A robot vacuum's left wheel arm lies in two open saddles; a cover must keep it there and end its 15 degree swing both ways. From the robot's centre (x rearward, y to its right, z from the floor, mm), the pivot is at x = -39.7, z = 30, with acetal journals of 28 at y = -63.7 to -66.7 and 8 at y = -83.7 to -86.7. With the arm up, its back over the axle is at x = 5, z = 39.4, y = -67 to -81, falling 15 degrees rearward; it pushes up with 7.5 N at most. With the arm down, a lug tops out at x = -55.6, z = 38.8, y = -75 to -81. A spring horn passes up at x = -37.7, y = -79 to -82, its spring running rearward beside it at y = -75.1 to -79.1, z = 46.5 to 50.5. Four pillars end at z = 46: (-57.5, -54.5), (-21, -62), (-30, -90.5), (28, -71.7). Room ends at z = 53 over the axle, and at 50.7 over (-60, -80), where the shell curves down. Yearly need: 50,000.

Two journals turn against this piece, so I mould it in acetal. They are acetal too, a pair that wears and squeaks more than unlike plastics, so the journals are greased before the cover goes on. A plate 2 mm thick lies on the four pillars, held by 2.9 mm screws. Two webs hang from it and close the saddles, with bores 0.2 mm larger than the journals. The larger web ends at z = 35, where its rear foot is 0.9 mm thick; carried down to z = 33.1, the foot would thin to 0.3 mm, too little to mould soundly.

The upward stop belongs right over the axle, where the wheel's load arrives; anywhere else the arm would have to carry it in bending. The plate therefore runs rearward as a bridge 6.5 mm wide between two pillars, with a web that reaches down to the gearbox's sloping back. A spine 3 mm wide and 3.5 mm high stiffens it. The load gives 7.5 x 26 x 23 / 49 = 92 N mm, or about 5 MPa on a section modulus of 18 mm³.

A short post at x = -55.6 meets the lug when the arm is fully down. The plate is cut away behind x = -41, where horn and spring move.

The model, in build123d:

```python
"""Left wheel cover."""

import math
from build123d import *

DRAFT = 0.6
CLEAR = {2.2: 2.5, 2.9: 3.2}
FLANGE = 2  # what a screw clamps
RADIUS = 120
WHEEL_D = 50
WHEEL_X = 5
MODULE = 0.5
PINION = 12
WHEEL_GEARS = (60, 40, 44)
GEAR_X = [sum(MODULE * (PINION + z) / 2 for z in WHEEL_GEARS[:k]) for k in range(4)]
ARM = GEAR_X[3]
PIVOT_Z = 30
DROP = 15
TILT = math.degrees(math.asin((PIVOT_Z - WHEEL_D / 2) / ARM))
PIVOT_X = WHEEL_X - ARM * math.cos(math.radians(TILT))
CASE_LOBES = [(0, 15.5), (GEAR_X[1], 18), (ARM, 14)]
CASE_LUGS, LUG_D = [(-17, 0), (35, 16.4), (35, -16.4)], 5.2
SLEEVE_D, TRUNNION_D = 28, 8
HORN_W = 5
COVER_Z = 46
COVER_SCREWS = [(-57.5, 54.5), (-21, 62), (-30, 90.5), (28, 71.7)]
BRIDGE_Y, BRIDGE_RIB_Y, BRIDGE_RIB_H = (68.3, 74.8), (68.7, 71.7), 3.5  # the cover reaches over the axle


def both(*points):
    """The points and their mirror images on the other side of the robot."""
    return [(p[0], s * p[1], *p[2:]) for p in points for s in (-1, 1)]


def rect(x0, x1, y0, y1, radius=0, twin=False):
    with BuildSketch() as s:
        middle = ((x0 + x1) / 2, (y0 + y1) / 2)
        with Locations(*(both(middle) if twin else [middle])):
            if radius:
                RectangleRounded(abs(x1 - x0), abs(y1 - y0), radius)
            else:
                Rectangle(abs(x1 - x0), abs(y1 - y0))
    return s.sketch


def discs(d, *points):
    with BuildSketch() as s:
        with Locations(*[p[:2] for p in points or [(0, 0)]]):
            Circle(d / 2)
    return s.sketch


def poly(*points):
    """A closed outline; a third number rounds that corner."""
    if sum(a[0] * b[1] - b[0] * a[1] for a, b in zip(points, points[1:] + points[:1])) < 0:
        points = points[::-1]
    with BuildSketch() as s:
        Polygon(*[p[:2] for p in points], align=None)
        for x, y, radius in (p for p in points if len(p) == 3):
            fillet(s.vertices().sort_by_distance((x, y, 0))[0], radius)
    return s.sketch


def rise(sketch, z0, z1, draft=DRAFT, mode=Mode.ADD):
    """Extrudes a plan from z0 up or down to z1; it narrows toward z1."""
    extrude(Pos(Z=z0) * sketch, amount=z1 - z0, taper=draft, mode=mode)


def cut(sketch, z0, z1, draft=DRAFT):
    rise(sketch, z0, z1, draft, Mode.SUBTRACT)


def across(sketch, y0, y1, mode=Mode.ADD):
    """Extrudes a side view (x, z) from y0 to y1."""
    extrude(Plane.XZ.offset(-y0) * sketch, amount=y0 - y1, mode=mode)


def case_flank(x):
    """Side view of a point on the gearbox's back, with the arm up."""
    (_, _), (xa, ra), (xb, rb) = CASE_LOBES
    slope = math.radians(TILT) + math.asin((ra - rb) / (xb - xa))
    return x, WHEEL_D / 2 + (rb - 0.1) / math.cos(slope) - (x - WHEEL_X) * math.tan(slope)


side = -1

tilt, drop, top = math.radians(TILT), math.radians(TILT + DROP), COVER_Z + FLANGE
horn = PIVOT_X + (COVER_Z - PIVOT_Z) * math.tan(tilt) - HORN_W / 2 / math.cos(tilt) - 0.8
lug_x, lug_z = PIVOT_X + CASE_LUGS[0][0] * math.cos(drop), PIVOT_Z - CASE_LUGS[0][0] * math.sin(drop) + LUG_D / 2
(near, far), (rib_near, rib_far), end = BRIDGE_Y, BRIDGE_RIB_Y, COVER_SCREWS[3][0]
bridge = [(-16.5, 57.5, 3), (-4, near), (end + 3.3, near, 2), (end + 3.3, far, 2), (-9, far), (-17.5, 66.5)]
outline = [(-61.2, 51, 3), (-53.5, 51, 3), (-48, 57.5), *bridge, (-33, 66.5), (-37, far), (horn, far),
           (horn, 84.5), (-25.5, 84.5, 1), (-25.5, 95, 3), (-44, 92, 3), (-61.2, 81, 3)]
mirrored = lambda points: [(p[0], side * p[1], *p[2:]) for p in points]
with BuildPart() as cover:
    across(poly((-8, COVER_Z), (-8, COVER_Z - 1), case_flank(WHEEL_X - 3), case_flank(WHEEL_X + 3), (end - 5, COVER_Z - 3), (end - 5, COVER_Z)), -RADIUS, RADIUS)
    rise(rect(-10, end, side * rib_near, side * rib_far), COVER_Z, PIVOT_Z, mode=Mode.INTERSECT)
    rise(poly(*mirrored(outline)), COVER_Z, top, 0)
    spine = [(-15.5, 61.5), (-6.5, rib_near), (end - 3.3, rib_near), (end - 3.3, rib_far), (-7.5, rib_far), (-17.3, 63.9)]
    rise(poly(*mirrored(spine)), top, top + BRIDGE_RIB_H)
    for (y0, y1), d, half in zip(((63.7, 66.2), (84.6, 87)), (SLEEVE_D, TRUNNION_D), (SLEEVE_D / 2 + 1.6, TRUNNION_D / 2 + 2)):
        rise(rect(PIVOT_X - half - 0.4, PIVOT_X + min(half, 14.2), side * y0, side * y1), COVER_Z, PIVOT_Z + (5 if d > 10 else 0.1))  # lower down, the larger web's rear foot would be too thin to mould
        across(discs(d + 0.2, (PIVOT_X, PIVOT_Z)), side * (y0 - 1), side * (y1 + 1), Mode.SUBTRACT)
    rise(rect(lug_x - 1.2, lug_x + 1.2, side * 75, side * 81.5), COVER_Z, lug_z)
    cut(discs(CLEAR[2.9], *mirrored(COVER_SCREWS)), COVER_Z, COVER_Z + FLANGE, 0)

result = cover.part
```
